Around the mouth of a bench press we want a bright, wipeable ring that clamps the plastic deck and hides the holes in it. Resin powder is spilled here daily, and wet cloths follow.

Datum: the deck's upper face, on the mould's axis. The deck is 4 mm thick, with a 64 mm centre hole and three 8 mm holes on Ø84. Below it a steel support has M5 threads in line with those three. The mould's neck, 48 across, stands up through the middle and gets hot. The closed cap, 76 across, ends 11 mm above the deck. The deck is flat to Ø160. The ring only clamps the shell, whose 3 kg or so rest on the support. Yearly quantity 300.

The ring is turned from S235 and chromed, which gives a hard surface that wipes clean and resists rust under wet cloths.

It is 102 mm across, so it reaches 5 mm beyond the deck's 8 mm screw holes and covers them. The 50 mm bore leaves 1 mm round the hot neck: no contact, and little room for powder to fall through.

At 6 mm thick it holds the full 2.9 mm countersink of the M5 screws and still leaves 5 mm under the cap. The sunk heads keep the top flat for wiping. The upper outer edge is rounded to 3 mm, so a cloth slides over it; the bore's upper edge and the outer lower edge have 0.5 mm chamfers.

The part in CadQuery (millimetres):

```python
"""Mould flange."""

from math import cos, radians, sin
import cadquery as cq

FLANGE_D, FLANGE_T, FLANGE_R, FLANGE_BORE, FLANGE_PCD = 102, 6, 3, 50, 84
CLEAR = {3: 3.4, 4: 4.5, 5: 5.5, 6: 6.6, 8: 9, 10: 11, 12: 13.5}
SUNK = 2.24  # head of a countersunk screw, in diameters
EDGE = 0.5


def ring_of(pcd, count, start, at=(0, 0)):
    return [(at[0] + pcd / 2 * cos(a), at[1] + pcd / 2 * sin(a)) for a in (radians(start + 360 * k / count) for k in range(count))]


FLANGE_SCREWS = ring_of(FLANGE_PCD, 3, 90)

result = (
    cq.Workplane("XY")
    .circle(FLANGE_D / 2)
    .extrude(FLANGE_T)
    .faces(">Z").edges().fillet(FLANGE_R)
    .faces("<Z").edges().chamfer(EDGE)
    .faces(">Z").workplane(origin=(0, 0, 0))
    .hole(FLANGE_BORE)
    .faces(">Z").edges(cq.selectors.RadiusNthSelector(0)).chamfer(EDGE)
    .faces(">Z").workplane(origin=(0, 0, 0))
    .pushPoints(FLANGE_SCREWS)
    .cskHole(CLEAR[5], SUNK * 5, 90)
)
```
